Two shafts in a robot's wrist each have a bevel gear that pushes the shaft outward with up to 600 N. Something must keep the shaft's ball bearing in its bore.

- The same part should serve both places. One bearing is 42 mm outside, the other 52. Each lies flush with a machined face.
- Only the outer ring may be touched; a 26 mm spacer turns with the shaft.
- A gear of 64 mm tip diameter runs on the same shaft, starting 6 mm above the face.
- A second gear of 104 mm tip diameter runs beside it, 80 mm from the shaft, starting only 4 mm above the face.
- The housing can be tapped M5 wherever it suits.
- The room is full of grease. 1,200 pieces a year.

A flat laser-cut plate is enough. Its bore of 38 mm catches the smaller bearing's outer ring by 2 mm all round and leaves the spacer free. The same bore also holds the larger bearing, so one part covers both.

Height is scarce, so the thickness is settled by strength. With 300 N at each of two screws, the narrow legs beside the bore, 8 mm wide, see at most about 180 MPa in 4 mm plate. S235 bears that; 3 mm plate would reach about 320. At 4 mm there are still 2 mm to the gear on the same shaft.

The M5 heads stand higher than that gap. I put them on two ears, 76 mm apart, where they pass the 64 mm gear by 1.75 mm. The ears point square to the line between the two gears, clear of the larger one. The round part has a radius of 27 mm, which ends 1 mm short of that gear's teeth.

The part in CadQuery (millimetres):

```python
"""Bearing retainer."""

import cadquery as cq

CLEAR = {3: 3.4, 4: 4.5, 5: 5.5, 6: 6.6, 8: 9, 10: 11, 12: 13.5, 16: 17.5}  # ISO 273, medium
RETAINER, RETAINER_T, RETAINER_EAR = (54, 38), 4, 16
RETAINER_SCREWS = (76, 2)  # bolt circle diameter, count


def retainer_blank():
    ears = (
        cq.Workplane("XY")
        .slot2D(RETAINER_SCREWS[0] + RETAINER_EAR, RETAINER_EAR)
        .extrude(RETAINER_T)
    )
    r = RETAINER[0] / 2
    return (
        cq.Workplane("XY")
        .circle(r)
        .extrude(RETAINER_T)
        .union(ears)
        .edges("|Z")
        .edges(cq.selectors.BoxSelector((-r, -r, -1), (r, r, RETAINER_T + 1)))
        .fillet(2)
    )


def make_bearing_retainer():  # holds a wrist shaft's bearing against the thrust of its bevel gear
    return (
        retainer_blank()
        .faces(">Z")
        .workplane(origin=(0, 0, RETAINER_T))
        .hole(RETAINER[1])
        .faces(">Z")
        .workplane(origin=(0, 0, RETAINER_T))
        .polarArray(RETAINER_SCREWS[0] / 2, 0, 360, RETAINER_SCREWS[1])
        .hole(CLEAR[5])
    )


result = make_bearing_retainer()
```
